Behind a lifting ram, an energy chain hangs from a fixed clamp and must not swing as the machine travels. Please design what holds the clamp and steadies the hanging strand.

Datum: the end face of a shelf, at mid-thickness; heights are from there. The shelf is 86 mm wide here and has two M6 threads, 44 mm apart. A post above it, 65 mm wide and flush with this end face, has two more, also 44 mm apart, 75 mm up. Both ends fit inside the guide.

The chain is 80 mm wide and 50 mm deep. Its clamp bolts on with two M8 screws, 56 mm apart, 100 mm below the datum. The strand hangs up to 1.81 m below these screws, and its last 400 mm may hang free. Acceleration is about 1 m/s². Ten a year.

A folded channel holds the clamp on its web and keeps the strand between its flanges. It is 3 mm DC01 sheet, laser-cut with all its holes and folded twice, so nothing is drilled afterwards.

It is 96 mm wide outside and 90 mm inside. That leaves 5 mm on each side of the chain and 2 mm on each side of the shelf. The flanges are 35 mm high: they cover more than half of the chain's depth and stiffen the long hanging part.

The channel is 1,710 mm long and ends 1,520 mm below the clamp's screws, so at most 290 mm of chain hangs free. Two rows of M6 screws, 75 mm apart, hold it to post and shelf. One row alone would let the long channel tip away from the shelf.

CAD program (build123d, mm):

```python
"""Chain guide. x runs down from its top edge, z from the web's outer face toward the chain; the shelf's datum is at x = 90, z = 3."""

from collections import namedtuple
from build123d import *

WEB = 10
PLATE = 20
CLEAR = {3: 3.4, 4: 4.5, 5: 5.5, 6: 6.6, 8: 9, 10: 11, 12: 13.5, 16: 17.5, 20: 22, 24: 26}


def grid(xs, ys):
    return [(x, y) for x in xs for y in ys]


Chain = namedtuple("Chain", "w h radius run turn")  # turn: the bend curls under (-1) or over (1) the end link
Z_CHAIN = Chain(80, 50, 100, 300, 1)
TONGUE_L = 60
GUIDE_L = 1710
GUIDE_W = 96
GUIDE_H = 35
GUIDE_T = 3
GUIDE_BOLTS = (-22, 22)
GUIDE_POST = (80, 65, WEB)
GUIDE_ROWS = (15, GUIDE_POST[0] + PLATE / 2)  # of its screws, into post and shelf
GUIDE_END_X = 220  # of the lift chain's fixed end
CUT, CENTRE = Mode.SUBTRACT, [(0, 0)]


def boss(d, z0, z1, points=CENTRE, plane=Plane.XY, mode=Mode.ADD):
    """Cylinders from z0 to z1 at the points of a plane."""
    with Locations(*[plane.location * Pos(x, y, (z0 + z1) / 2) for x, y in points]):
        Cylinder(d / 2, abs(z1 - z0), mode=mode)


def holes(d, points=CENTRE, z0=-1, z1=70, plane=Plane.XY):
    boss(d, z0, z1, points, plane, CUT)


def moved(points, at):
    return [(x + at[0], y + at[1]) for x, y in points]


def chain_holes(chain, at=(-TONGUE_L / 2, 0)):
    return moved(grid([0], (12 - chain.w / 2, chain.w / 2 - 12)), at)


def channel(width, height, t):
    """The section of a channel folded to a radius of one thickness, on the YZ plane."""
    with BuildSketch(Plane.YZ) as s:
        with Locations((0, height)):
            RectangleRounded(width, 2 * height, 2 * t)
            RectangleRounded(width - 2 * t, 2 * (height - t), t, mode=CUT)
            Rectangle(2 * width, 2 * height, align=(Align.CENTER, Align.MIN), mode=CUT)
    return s.sketch


with BuildPart() as p:
    extrude(channel(GUIDE_W, GUIDE_H, GUIDE_T), GUIDE_L)
    holes(CLEAR[6], grid(GUIDE_ROWS, GUIDE_BOLTS))
    holes(CLEAR[8], moved(chain_holes(Z_CHAIN), (GUIDE_END_X, 0)))

result = p.part
```
